A mower's cutting deck hangs on two parallel links. On each side, this part holds their front eyes under the chassis.

Datum: the roof of a pocket in the chassis, straight above the eyes. x points backward, depths run down.
- Eyes: 8 mm wide, 14 mm across, at depths 16 and 50 mm, swinging 13° each way. Their pins are 6 mm, with 18.4 mm between head and clip.
- The roof has a 4.8 mm peg at x = 6, and blind bosses for 3.9 mm screws at x = -23, y = ±7. Each boss holds 600 N of pull.
- Pocket at the roof: x -34 to 20, y ±14.5 mm; behind it the higher well of the deck begins. Below 46 mm depth keep behind x = -13; end above 62 mm.
- Stump knock: 145 N along x on the lower eye, 80 N the opposite way on the upper, in either direction.
- Damp grass; 40,000 a year.

The knock turns the part about the roof with 145 × 50 - 80 × 16 = 6.0 N m. Struck from behind, it pivots on its front edge, only 9 mm from the screws: 6.0 / 0.009 = 660 N, or 330 N each. The bosses hold that.

The same moment bends the plate between fork and screws. A bare plate, 26 × 3 mm, would see 6,000 / 39 mm³ = 154 MPa, too much for damp PA6-GF30. A middle rib 12 mm deep and two side ribs of 6 mm bring it to about 40 MPa.

Two cheeks hang from the plate to 60 mm depth. They stand 8.6 mm apart at the root for the 8 mm eyes and measure 18 mm outside, which suits the pins. A web joins them in front. The pin holes are 6.1 mm, and a 5 mm hole finds the peg.

It is injection moulded along the cheeks, with 0.6° of draft and one side core for both pin holes.

CAD program (FreeCAD, mm):

```python
"""Link bracket. Its origin lies under the links' front eyes."""

import math
import FreeCAD as App
import Part
from FreeCAD import Vector

WALL = 3
THIN_WALL = 2.4
DRAFT = 1.5
FINE_DRAFT = 0.6
CLEAR_D = 4.5
SIDES = (-1, 1)
POCKET_Z = 138
LINKS_Z = (88, 122)
LINK_PIN_D = 6
FORK_GAP = 8.6
FORK_HALF = 9
BRACKET_SCREW, BRACKET_PEG = (-23, 7), (6, 5)  # the peg: its x and its hole


def slope(height, draft):
    return abs(height) * math.tan(math.radians(draft))


def oblong(x0, x1, y0, y1, r=0, z=0, grow=0):
    """A closed rectangular wire with corner radius r, grown outward all round."""
    x0, x1, y0, y1 = x0 - grow, x1 + grow, y0 - grow, y1 + grow
    if not r:
        return Part.makePolygon([Vector(x0, y0, z), Vector(x1, y0, z), Vector(x1, y1, z), Vector(x0, y1, z), Vector(x0, y0, z)])
    r = max(r + grow, 0.4)
    centres = [(x0 + r, y0 + r, 180), (x1 - r, y0 + r, 270), (x1 - r, y1 - r, 0), (x0 + r, y1 - r, 90)]
    turns = []
    for x, y, start in centres:
        angles = [math.radians(start + step) for step in (0, 45, 90)]
        turns.append([Vector(x + r * math.cos(a), y + r * math.sin(a), z) for a in angles])
    edges = []
    for turn, after in zip(turns, turns[1:] + turns[:1]):
        edges.append(Part.Arc(*turn).toShape())
        edges.append(Part.LineSegment(turn[-1], after[0]).toShape())
    return Part.Wire(edges)


def drafted(sizes, z0, z1, grow=0, draft=DRAFT):
    """An extrusion from z0 that narrows toward z1."""
    wires = [oblong(*sizes, z=z0, grow=grow), oblong(*sizes, z=z1, grow=grow - slope(z1 - z0, draft))]
    return Part.makeLoft(wires, True, True)


def rib(a, b, root, tip, thick):
    """A drafted rib from a to b, along x or y, thick at its tip."""
    dx, dy = (thick / 2, 0) if a[0] == b[0] else (0, thick / 2)
    sizes = (a[0] - dx, b[0] + dx, a[1] - dy, b[1] + dy)
    return drafted(sizes, root, tip, slope(tip - root, FINE_DRAFT), FINE_DRAFT)


def fork(x0, x1, root, tip):
    """The two cheeks that hold a link's eye, drafted from their root; y is measured from the link's middle."""
    return [drafted((x0, x1, *sorted((side * FORK_GAP / 2, side * FORK_HALF)), 0.8), root, tip, 0, FINE_DRAFT) for side in SIDES]


under, foot = POCKET_Z - WALL, LINKS_Z[0] - 10
deck = drafted((-32, 15, -13, 13, 3), POCKET_Z, under)
parts = [*fork(-12, 14, under, foot), rib((-10, -6), (-10, 6), under, foot, THIN_WALL)]
# Ribs carry a knock on the deck from the fork to the screws
parts.append(rib((-31, 0), (-10, 0), under, under - 12, THIN_WALL))
parts += [rib((-29, side * 11.9), (-3, side * 11.9), under, under - 6, 1.6) for side in SIDES]
bracket = deck.multiFuse(parts).removeSplitter()

holes = [Part.makeCylinder((LINK_PIN_D + 0.1) / 2, 20, Vector(0, -10, z), Vector(0, 1, 0)) for z in LINKS_Z]
holes += [Part.makeCylinder(CLEAR_D / 2, WALL, Vector(BRACKET_SCREW[0], side * BRACKET_SCREW[1], under)) for side in SIDES]
holes.append(Part.makeCylinder(BRACKET_PEG[1] / 2, WALL, Vector(BRACKET_PEG[0], 0, under)))

result = bracket.cut(holes)
Part.show(result)
```
